Muscle signals for a prosthetic arm are picked up on the upper arm. This base carries the electrodes through a foam sleeve and has the circuit board on top.

Origin on the arm's axis: z outward through the sensor, x up the arm, y across. The sleeve is 3 mm thick, 39 mm in outside radius, with a window 28.6 along x and 24.6 across. The sensor must come out of it by hand for washing, and stay in when worn. The board lies at z 40.5, under a 40 × 32 mm cap with 5 mm corners, which takes screws from below at x −16, y −11.5 and x 16, y 11.5. The board's jack has tags that reach 1.5 mm below it, at x −12 to −3, y 4.7 to 9.3.

Three electrodes, with 4 mm shanks and 9 mm heads, sit at x −8, y −6.5; x 8, y −6.5; and x 8, y 6.5. Their heads bear at z 34.8. O-rings 4 × 1.5 keep sweat out. A strap presses on the cap. Thirty a year.

The sleeve itself is the fastener. Two lips, 16 mm wide, reach 1.8 mm past the ends of the foot and lie inside the sleeve. The plate above lies outside it, and the 3 mm between them is the foam's thickness. The foam stretches over the lips, so the sensor buttons in and out without tools.

Lips and plate are curved to the sleeve's two radii. That is simple in PA12 printed from nylon powder, which is also tough enough for thin lips of 1.3 mm.

The foot is 28 × 24 mm, 0.3 mm clear of the window all round. It ends at z 34.8, which is 1.2 mm inside the sleeve's inner face at the middle, so the strap's push goes mainly to the electrodes and less into the foam.

Each electrode has a 4.2 mm hole with a 6.4 mm seat for its O-ring. The gap round the shank is 1.2 mm, so the 1.5 mm cord is squeezed by a fifth.

A 2 mm deep pocket clears the jack's tags, and the cap's screw heads are sunk from below.

The model, in FreeCAD:

```python
"""Sensor base."""

import FreeCAD as App
import Part
from FreeCAD import Vector

TAPPER_CLEAR = 2.4
TAPPER_ROOM = 4.8
LEAD_IN = 0.3
SLEEVE_R = 39
SLEEVE_THICK = 3
SENSOR_SIZE = (40, 32)
SENSOR_DECK = SLEEVE_R + 1.5
SENSOR_FOOT, SENSOR_SOLE, SENSOR_SCREWS = (28, 24), SLEEVE_R - 4.2, [(-16, -11.5), (16, 11.5)]
SENSOR_LIP = (1.8, 16, 1.3)
SEAL_ROOM = (6.4, 1.9)
ELECTRODES = [(-8, -6.5), (8, -6.5), (8, 6.5)]
ELECTRODE_SHANK = 4
JACK_AT = (-15, 7)
FAR = 200


def bore(at, d, start, stop):
    """A round hole along Z."""
    return Part.makeCylinder(d / 2, stop - start, Vector(*at, start))


def lead_in(at, d, z, way):
    """The chamfer on the mouth of a hole that runs from z that way."""
    return Part.makeCone(d / 2 + 2 * LEAD_IN, d / 2, 2 * LEAD_IN, Vector(*at, z - way * LEAD_IN), Vector(0, 0, way))


def block(xs, ys, zs):
    return Part.makeBox(abs(xs[1] - xs[0]), abs(ys[1] - ys[0]), abs(zs[1] - zs[0]), Vector(min(xs), min(ys), min(zs)))


def rounded_block(size, r, zs):
    """A block about the Z axis with rounded upright edges."""
    box = block((-size[0] / 2, size[0] / 2), (-size[1] / 2, size[1] / 2), zs)
    return box.makeFillet(r, [e for e in box.Edges if e.BoundBox.ZLength > 1])


def along_x(r):
    """A long cylinder about the X axis."""
    cylinder = Part.makeCylinder(r, 2 * FAR)
    cylinder.Placement = App.Placement(Vector(-FAR, 0, 0), App.Rotation(Vector(0, 1, 0), 90))
    return cylinder


(reach, width, thick), inside = SENSOR_LIP, SLEEVE_R - SLEEVE_THICK
lips = []  # they lie inside the sleeve, which stretches over them
for side in (-1, 1):
    lip = block((side * (SENSOR_FOOT[0] / 2 - 1), side * (SENSOR_FOOT[0] / 2 + reach)), (-width / 2, width / 2), (0, FAR))
    lips.append(lip.common(along_x(inside)).cut(along_x(inside - thick)))

base = rounded_block(SENSOR_SIZE, 5, (SENSOR_DECK - 8, SENSOR_DECK))
base = base.cut(along_x(SLEEVE_R))
# the foot reaches through the sleeve
foot = rounded_block(SENSOR_FOOT, 3, (SENSOR_SOLE, SENSOR_DECK))
base = base.fuse(foot).removeSplitter()
base = base.multiFuse(lips).removeSplitter()
for at in ELECTRODES:
    base = base.cut(bore(at, ELECTRODE_SHANK + 0.2, SENSOR_SOLE, SENSOR_DECK))
    base = base.cut(bore(at, SEAL_ROOM[0], SENSOR_SOLE, SENSOR_SOLE + SEAL_ROOM[1]))
    base = base.cut(lead_in(at, SEAL_ROOM[0], SENSOR_SOLE, 1))
base = base.cut(block((JACK_AT[0] + 1.8, JACK_AT[0] + 13), (JACK_AT[1] - 3.8, JACK_AT[1] + 3.6), (SENSOR_DECK - 2, SENSOR_DECK)))  # room for the jack's tags
for at in SENSOR_SCREWS:
    base = base.cut(bore(at, TAPPER_CLEAR, 30, SENSOR_DECK))
    base = base.cut(bore(at, TAPPER_ROOM, 30, SENSOR_DECK - 1.2))

result = base.removeSplitter()
Part.show(result)
```
